- Closes the electronics bay of a spraying drone from below, against pesticide mist, sun and daily washing.
- Datum: the drone's centre, z from the ground, nose to -y; mm.
- Frame plate: underside at z 500.3; reaches 138 each way and 164 along the diagonals. M4 fixing points at (±66, ±124).
- Upper cover: rim at z 558 over a 2 mm seal gap. Outline: half width 150, half length 178, corners cut at 175 (45°) and 178 (57° from x).
- Arms: four 40 mm tubes at z 528, bearings ±45° and ±135°, in grommets for 46 mm holes.
- Leg sockets: 38 x 36 feet pass in from below at (±115, ±71); foam seals them.
- Floor connectors: M25 at (105, ±20), M12 at (-108, 16), from z 489.
- Nose: M14 camera barrel at z 545; air passes a 100 x 31 membrane centred at z 509.
- 2,000 yearly.

A closed tub with many openings suits injection moulding, and ASA stands up to sunlight. The wall is 2 mm, with edges rounded to 7 mm.

The sides open upwards by 1.5°, so the tub leaves its core. The 46 mm arm holes face sideways and need a slide each. The camera's 14.5 mm hole is drilled afterwards, which saves another slide.

The floor lies at z 489, about 11 mm under the frame plate. Four tapered wells rise from it to touch the plate at the M4 points, so the screws clamp plastic against metal and do not bend the floor. Connector holes are 0.4 mm larger than their threads.

Below z 526 the nose tucks under by 22°. Nine slots, 4 mm wide, open there, and the membrane sticks to the wall behind them. The leg openings are 42 x 38 mm with 3 mm corners. The sockets' feet pass with at least 1 mm to spare along their sides, but with less than 0.4 mm at their sharp inboard corners, which the tolerances of moulding and casting can use up. Before the tools are made, the feet's upright corners must be rounded to 2 mm, which leaves 1 mm there too.

The model, in CadQuery:

```python
"""Lower shell."""

import math
import cadquery as cq

ARM_Z = 528  # height of the arm tubes' axes
ARM_BEARINGS = (-135, -45, 45, 135)  # front left, front right, rear right, rear left, as seen from ahead of the drone
DRAFT = 1.5
CLEAR = {3: 3.4, 4: 4.5, 5: 5.5}  # clearance holes for M3, M4, M5
COVER_WALL, COVER_ROUND = 2, 7
SHELL_FLOOR, SHELL_WAIST, SHELL_RIM = 489, 526, 556
SHELL_HEEL, NOSE_TUCK = 500, 22  # below the heel the arm facets tuck under; the nose does from the waist, at this angle
BODY_SIDE, BODY_END, BODY_ARM, BODY_FLANK = 150, 178, 175, 178  # from the centre to the side, nose, arm and flank facets
FLANK_BEARING = 57
ARM_HOLE = 46
LENS_Z = 545
LENS_HOLE = 14.5
VENTS, VENT_PITCH, VENT_W, VENT_Z = 9, 11, 4, (497, 521)
WELL_AT, WELL_D = (66, 124), 8  # screw wells of both covers
GLAND_AT, LOOM_AT, ANTENNA_AT = (105, -20), (105, 20), (-108, 16)  # in the floor: the main leads' gland, the sockets of the tank's loom and of the antenna
GLAND_D, LOOM_D, ANTENNA_D, PANEL_PLAY = 25, 25, 12, 0.4  # their threads
BOTTOM_T = 2.66
PLATE_GAP = 50
DECK_LOW = ARM_Z - PLATE_GAP / 2
PLATE_UNDER = DECK_LOW - BOTTOM_T
LEG_LEAN, LEG_Y = 20, 71
SKID_X = 292
SKID_Z = 14
LEG_PORT = (42, 38)


def tan(degrees):
    return math.tan(math.radians(degrees))


def polar(r, degrees):
    return r * math.cos(math.radians(degrees)), r * math.sin(math.radians(degrees))


def corners(x, y):
    return [(-x, -y), (x, -y), (x, y), (-x, y)]


def facet_plane(point, bearing, rise):
    """The plane through a point that faces out along a bearing from +x, tilted up by rise."""
    level, up = polar(1, rise)
    return cq.Plane(origin=point, xDir=(*polar(1, bearing + 90), 0), normal=(*polar(level, bearing), up))


def faceted(facets, radius, wall=0):
    """The body inside the facets and their mirror images in x, with rounded edges; with wall, the room inside it."""
    planes = []
    for (x, y, z), bearing, rise in facets:
        planes.append(facet_plane((x, y, z), bearing, rise))
        if abs(bearing) != 90:
            planes.append(facet_plane((-x, y, z), 180 - bearing, rise))
    core = cq.Workplane("XY").box(1500, 1500, 1500)
    for plane in planes:
        core = core.cut(cq.Workplane(plane).workplane(offset=-radius).rect(4000, 4000).extrude(2000))
    # the outer skin of the hollow body, filled
    hollow = core.solids().val().shell([], radius - wall)
    skin = max(hollow.Shells(), key=lambda s: s.BoundingBox().xlen)
    return cq.Workplane(obj=cq.Solid.makeSolid(skin))


BODY_FACETS = [(BODY_SIDE, 0, SHELL_WAIST, 10)] + [(reach, way * bearing, waist, tuck) for way in (-1, 1) for reach, bearing, waist, tuck in (
    (BODY_ARM, 45, SHELL_HEEL, 30), (BODY_FLANK, FLANK_BEARING, SHELL_WAIST, 14), (BODY_END, 90, SHELL_WAIST, NOSE_TUCK))]
LEG_TOP = (PLATE_UNDER - SKID_Z) / math.cos(math.radians(LEG_LEAN))  # from the skid to the bottom plate
SOCKET_X = SKID_X - polar(LEG_TOP, LEG_LEAN)[1]
LEAD_HOLES = [(GLAND_AT, GLAND_D), (LOOM_AT, LOOM_D), (ANTENNA_AT, ANTENNA_D)]
LEG_PORT_X = SOCKET_X + 1
NOSE_FACE = facet_plane((0, -BODY_END, SHELL_RIM), -90, -DRAFT)


def shell_body(wall=0):
    facets = [((0, 0, SHELL_FLOOR), 90, -90), ((0, 0, SHELL_RIM + 20), 90, 90)]
    for reach, bearing, waist, tuck in BODY_FACETS:
        facets.append(((*polar(reach, bearing), SHELL_RIM), bearing, -DRAFT))
        facets.append(((*polar(reach - (SHELL_RIM - waist) * tan(DRAFT), bearing), waist), bearing, -tuck))
    return faceted(facets, COVER_ROUND, wall)


def well(floor, wall):
    """Tapered screw wells, open downwards, whose floor touches a plate at that height. wall 0 is their outside."""
    depth, r = 60, WELL_D / 2 + COVER_WALL - wall
    cone = cq.Solid.makeCone(r, r + depth * tan(DRAFT), depth, cq.Vector(0, 0, 0), cq.Vector(0, 0, -1))
    return (
        cq.Workplane("XY", origin=(0, 0, floor - wall))
        .pushPoints(corners(*WELL_AT))
        .eachpoint(lambda loc: cone.moved(loc), True)
    )


def arm_ports():
    ports = []
    for bearing in ARM_BEARINGS:
        plane = facet_plane((*polar(BODY_ARM - 6, bearing), ARM_Z), bearing, 0)
        ports.append(cq.Workplane(plane).circle(ARM_HOLE / 2).extrude(200))
    return ports


def nose_vents():
    return (
        cq.Workplane("XZ")
        .workplane(offset=BODY_END - 22)
        .center(0, sum(VENT_Z) / 2)
        .rarray(VENT_PITCH, 1, VENTS, 1)
        .slot2D(VENT_Z[1] - VENT_Z[0], VENT_W, 90)
        .extrude(25)
    )


def shell_moulding():
    shell = (
        shell_body()
        .cut(shell_body(COVER_WALL))
        .cut(cq.Workplane("XY", origin=(0, 0, SHELL_RIM)).rect(400, 400).extrude(50))
        .union(shell_body(COVER_WALL / 2).intersect(well(PLATE_UNDER, 0)))
        .cut(well(PLATE_UNDER, COVER_WALL))
    )
    for opening in [*arm_ports(), nose_vents()]:
        shell = shell.cut(opening)

    floor = cq.Workplane("XY", origin=(0, 0, SHELL_FLOOR - 1))
    depth = DECK_LOW - SHELL_FLOOR
    # the leg sockets pass through
    shell = shell.cut(
        floor.pushPoints(corners(LEG_PORT_X, LEG_Y)).rect(*LEG_PORT).extrude(depth).edges("|Z").fillet(3)
    )
    for at, d in LEAD_HOLES:
        shell = shell.cut(floor.pushPoints([at]).circle((d + PANEL_PLAY) / 2).extrude(depth))
    return shell.cut(floor.pushPoints(corners(*WELL_AT)).circle(CLEAR[4] / 2).extrude(depth))


lens_hole = (
    cq.Workplane(NOSE_FACE)
    .center(0, LENS_Z - SHELL_RIM)
    .circle(LENS_HOLE / 2)
    .extrude(2 * COVER_WALL, both=True)
)

result = shell_moulding().cut(lens_hole)
```
